Inside an instrument tube of 39.7 mm bore radius, a bridge holds a heat bed down by jamming a wedge between each of its two end horns and the top of the bore. A horn is 6 mm thick and 7 mm deep; its top starts 29.5 mm above the tube's axis at the bridge's leg and falls outward at 30° for 17 mm. An M4 rod, 33 mm above the axis, pulls the wedges toward each other with 320 N. At one end it bears through disc springs 10 mm across, at the other through a lock nut 7 mm across flats, which nobody can reach with a spanner. The wedge must stay on its horn when slack, drop at least 1 mm and let go by itself. It works in dry air beside warm electronics; 80 identical pieces a year.

A printed nylon wedge will not score the bore, and the captive slot and hexagon pocket cost nothing extra.

The block is 12 mm wide and 12 mm long, with its top rounded to the bore and eased at both ends. A sloping slot, 6.5 × 7.5 mm, wraps the horn, and a 3 mm floor under it keeps the wedge from falling off. Backing out 2 mm lowers it 2 · tan 30° = 1.2 mm.

With friction of 0.2 on both faces, 320 N along the rod becomes 320 / (tan 41.3° + 0.2) = about 297 N against the bore. The two friction angles then add up to 23°, less than the 30° slope, so it lets go when the nut is slack. Left dry, it may not: printed nylon on the aluminium of horn and bore can reach 0.35. The angles then add up to 39°, 9° too much, the wedge stays jammed, and only 320 / (tan 49.3° + 0.35) = about 212 N reaches the bore. So the horn's slope and the wedge's top must get a thin smear of PTFE grease before assembly, which keeps friction below 0.2.

A 7.3 mm hexagon, 3.2 mm deep, stops the far nut from turning. Under that nut the pressure averages 320 / 26.5 = 12 MPa. Nylon creeps there, and the disc springs follow it up.

CAD program (CadQuery, mm):

```python
"""Clamp wedge."""

from math import cos, radians, tan
import cadquery as cq

HULL_BORE = 79.4
CLEAR = {2: 2.4, 2.5: 2.9, 3: 3.4, 4: 4.5, 6: 6.6, 12: 13.5}  # ISO 273 medium
BRIDGE_T = 6
BRIDGE_Z = (22, 29.5)
RAMP_ANGLE, HORN_L, HORN_H = 30, 17, 7  # steep enough to let go by itself when greased
WEDGE_W, WEDGE_Y, WEDGE_PLAY, NUT_POCKET = 12, (2.5, 14.5), 0.5, 3.2
DRAW_Z = 33
BED_R = HULL_BORE / 2


def ramp(beyond):
    """The height of a horn's top, so far beyond the bridge's leg."""
    return BRIDGE_Z[1] - beyond * tan(radians(RAMP_ANGLE))


(y0, y1), under = WEDGE_Y, HORN_H + WEDGE_PLAY

bed = (
    cq.Workplane("XY")
    .polyline([(0, y0), (BED_R - 1, y0), (BED_R, y0 + 1.5), (BED_R, y1 - 1.5), (BED_R - 1, y1), (0, y1)])
    .close()
    .revolve(360, (0, 0, 0), (0, 1, 0))
)
horn_slot = (
    cq.Workplane("YZ")
    .polyline([(0, ramp(0) - under), (HORN_L, ramp(HORN_L) - under), (HORN_L, ramp(HORN_L)), (0, ramp(0))])
    .close()
    .extrude((BRIDGE_T + WEDGE_PLAY) / 2, both=True)
)
draw_hole = cq.Workplane("XZ", origin=(0, y1, DRAW_Z)).circle(CLEAR[4] / 2).extrude(y1 - y0)
# keeps the rear nut from turning
nut_pocket = (
    cq.Workplane("XZ", origin=(0, y1, DRAW_Z))
    .polygon(6, 7.3 / cos(radians(30)))
    .extrude(NUT_POCKET)
)

wedge = (
    cq.Workplane("YZ")
    .polyline([(y0, ramp(y0) - under - 3), (y1, ramp(y1) - under - 3), (y1, BED_R + 1), (y0, BED_R + 1)])
    .close()
    .extrude(WEDGE_W / 2, both=True)
    .intersect(bed)
    .cut(horn_slot)
    .cut(draw_hole)
    .cut(nut_pocket)
)

result = wedge
```
